Dust and chips must be kept out of the opening above a gripper's drive, between its two jaws. The part lies in a seat of 86 x 82 mm with 6.5 mm corners, 2 mm deep, with M3 threads at (±36, ±34) from its middle, and spans a channel 46 mm wide. Seen from the seat's floor, the jaws' inner ends slide 0.3 mm below, and their raised tops, 3 mm high, come in to 43.5 mm from the middle. Gaps to the seat must stay under 1 mm. It carries no working load, but is knocked and wiped in use; 300 are made a year.

With no load to carry, a flat plate is enough. Stainless 304 needs no coating that wiping could wear off, and laser cutting needs no tool at 300 a year.

The plate is 85 x 81 mm with 6 mm corners. That leaves 0.5 mm to the seat all round, small enough to keep chips out, and 1 mm to the jaws' raised tops when they close.

At 2.5 mm thick it takes the whole countersunk head of an M3 screw, 1.86 mm high, and stands only 0.5 mm out of its seat. Nothing projects below, where the jaws pass 0.3 mm away. The four screw holes are drilled and countersunk in a jig after cutting, and tumbling takes off the burr.

The part in build123d (millimetres):

```python
"""Centre cover."""

from collections import namedtuple
from build123d import *

Screw = namedtuple("Screw", "d length head_d head_h key")
CLEAR = {3: 3.4, 5: 5.5, 8: 9, 12: 13.5, 16: 17.5}  # ISO 273, medium
COVER_SCREW = Screw(3, 8, 6.72, 1.86, 2)
COVER_L, COVER_W, COVER_R, COVER_T = 85, 81, 6, 2.5
COVER_SCREW_X, COVER_SCREW_Y = 36, 34


def corners(x, y):
    return [(x, y), (-x, y), (-x, -y), (x, -y)]


COVER_SCREWS = corners(COVER_SCREW_X, COVER_SCREW_Y)


def level(points, z):
    return [(x, y, z) for x, y in points]


with BuildPart() as cover:
    with BuildSketch():
        RectangleRounded(COVER_L, COVER_W, COVER_R)
    extrude(amount=COVER_T)
    with Locations(*level(COVER_SCREWS, COVER_T)):
        CounterSinkHole(CLEAR[3] / 2, COVER_SCREW.head_d / 2, counter_sink_angle=90)

result = cover.part
```
